This shaft turns a robot's gripper and has the gripper's actuator inside it.

Datum: the palm's back face, measuring backward along the axis.
- Palm: M4 threads at 11 mm one way and 19.5 mm the other from the axis, four in all, screwed from behind.
- Bearings, 35 x 47 x 7 mm: the front one from 28 to 35 mm, the rear one from 107 to 114 mm. The front one needs a stop ahead of it.
- Between them a fixed tube of 38 mm bore surrounds the shaft.
- Actuator: 28 mm across and 82 mm long, entering from the palm. Its leads leave at the rear.
- Drive gear: on the rear end at 114 mm, with a 12 mm spigot and four M4 screws on a 25 mm circle.
- Loads: 18 Nm of torque, and 5 kg held 203 mm ahead of the palm.
- 60 a year.

The actuator fixes the bore: 29 mm, 96 mm deep, with 0.5 mm round it. With 35 mm bearings that leaves a 3 mm wall. The payload bends the shaft at the front bearing with 49 N x 0.235 m = 11.5 Nm, only about 5 MPa, so stiffness and weight matter more than strength. I turn it from aluminium to keep the hand light, and choose 7075 because the gear's M4 screws must be tightened hard to pass the torque by friction.

Behind the actuator the bore narrows to 12 mm for the last 18 mm. That solid end takes the gear's M4 threads, centres its spigot and lets the leads out.

At the palm a flange of 54 mm, 6 mm thick, takes the screws. The neck behind it is 37 mm across: larger than the bearing's bore, so it forms a stop 1 mm high, yet small enough for M4 cap heads to pass. Plain heads are 7 mm across, but knurled ones may be 7.22 mm. A neck of 37.5 mm would leave those only 0.03 mm, less than the holes may stray; at 37 mm they have 0.28 mm.

CAD program (CadQuery, mm):

```python
"""Roll shaft. z runs forward along its axis: the palm's back face is at z = 78, the rear end at z = -36."""

import cadquery as cq

HOUSING_X = (-54, 50)
PALM_X = (78, 88)
FLANGE_SCREWS = [(a * 11, b * 19.5) for a in (1, -1) for b in (1, -1)]
SNUG = 0.01  # the shaft is this much over size where it sits in its bearings (k5)


def make_roll_shaft():  # along z
    shaft = (
        cq.Workplane("XY", origin=(0, 0, -36))
        .circle((35 + SNUG) / 2)
        .extrude(HOUSING_X[1] + 36)
        .faces(">Z")
        .workplane()
        .circle(37 / 2)
        .extrude(72 - HOUSING_X[1])
        .faces(">Z")
        .workplane()
        .circle(54 / 2)
        .extrude(PALM_X[0] - 72)
        .faces("<Z or >Z")
        .edges()
        .chamfer(0.5)
    )
    shaft = shaft.faces(">Z").workplane(origin=(0, 0, 0)).hole(29, 96)
    shaft = shaft.faces("<Z").workplane(origin=(0, 0, 0)).hole(12, 18)

    # M4 threads; a blind one's core hole goes two pitches deeper.
    m, pitch, depth = 4, 0.7, 10
    shaft = (
        shaft.faces("<Z")
        .workplane(origin=(0, 0, 0))
        .polarArray(25 / 2, 45, 360, 4)
        .hole(m - pitch, depth + 2 * pitch)
        .faces("<Z")
        .workplane(origin=(0, 0, 0))
        .polarArray(25 / 2, 45, 360, 4)
        .hole(m, depth)
    )

    # Clearance holes for screws
    return shaft.faces(">Z").workplane(origin=(0, 0, 0)).pushPoints(FLANGE_SCREWS).hole(4.5, 6)


result = make_roll_shaft()
```
